When a drone's 5 kg battery is lowered by hand, two upright pins must bring it into line before its electrical connector meets. They stand on a frame plate, 268 mm apart, each held by one M3 screw from below; the seated battery has its underside 23.7 mm above the plate, with a floor 3 mm thick, one round hole of 8.3 mm and one slot of that width, and a circuit board 41.7 mm above the plate. At each end of the battery an open lock knob, its top 39.7 mm above the plate, stands 1 mm clear of the seated battery's tongue. The connector's own lead-in posts reach 33.7 mm up and forgive about 1 mm, the battery may lean on a pin with its whole weight, and 300 pins are needed a year.

The pin has to be found first and be nearly full size when the connector's posts enter. At 37 mm long it stands 3.3 mm above those posts and still 4.7 mm under the circuit board.

The shank is 8 mm, a close fit in the 8.3 mm hole. The last 5 mm taper to 4 mm, so the battery may start about 2 mm off sideways. Lengthwise it may be only 1 mm off: beyond that it lands on a lock knob, 2.7 mm above the pins' tips, and must be shifted by hand before it finds them. When it has sunk to the posts, the taper is 6.6 mm wide and the error is down to 0.8 mm, within what the connector forgives.

With 50 N sideways at the tip, the foot sees 1,850 N mm, about 38 MPa round the threaded hole, so 6061 is ample. The part is round throughout and is turned from bar in one setting, with a blind M3 thread 8 mm deep in its foot.

CAD program (OpenSCAD, mm):

```openscad
// Guide pin. Centres the battery before the posts of its connector meet

$fn = 96;

TAP_DRILL = 2.5;  // M3
PITCH = 0.5;  // M3
M3_DEPTH = 8;
GUIDE_PIN_D = 8;
GUIDE_PIN_L = 37;
GUIDE_TIP_D = 4;
GUIDE_TAPER = 5;
eps = 0.01;

// The tap drill goes three pitches past the thread.
function drill_depth(depth) = depth + 3 * PITCH;

// The room of a blind tapped hole that runs down from the origin.
module tapped(size, depth) {
    core = TAP_DRILL / 2;
    end = drill_depth(depth);
    rotate_extrude()
        polygon([
            [0, eps],
            [0, -end - core * tan(20)],
            [core, -end],
            [core, -depth],
            [size / 2, -depth],
            [size / 2, eps]
        ]);
}

module pin() {
    difference() {
        rotate_extrude()
            polygon([
                [0, 0],
                [GUIDE_PIN_D / 2, 0],
                [GUIDE_PIN_D / 2, GUIDE_PIN_L - GUIDE_TAPER],
                [GUIDE_TIP_D / 2, GUIDE_PIN_L],
                [0, GUIDE_PIN_L]
            ]);
        rotate([180, 0, 0])
            tapped(3, M3_DEPTH);
    }
}

pin();
```
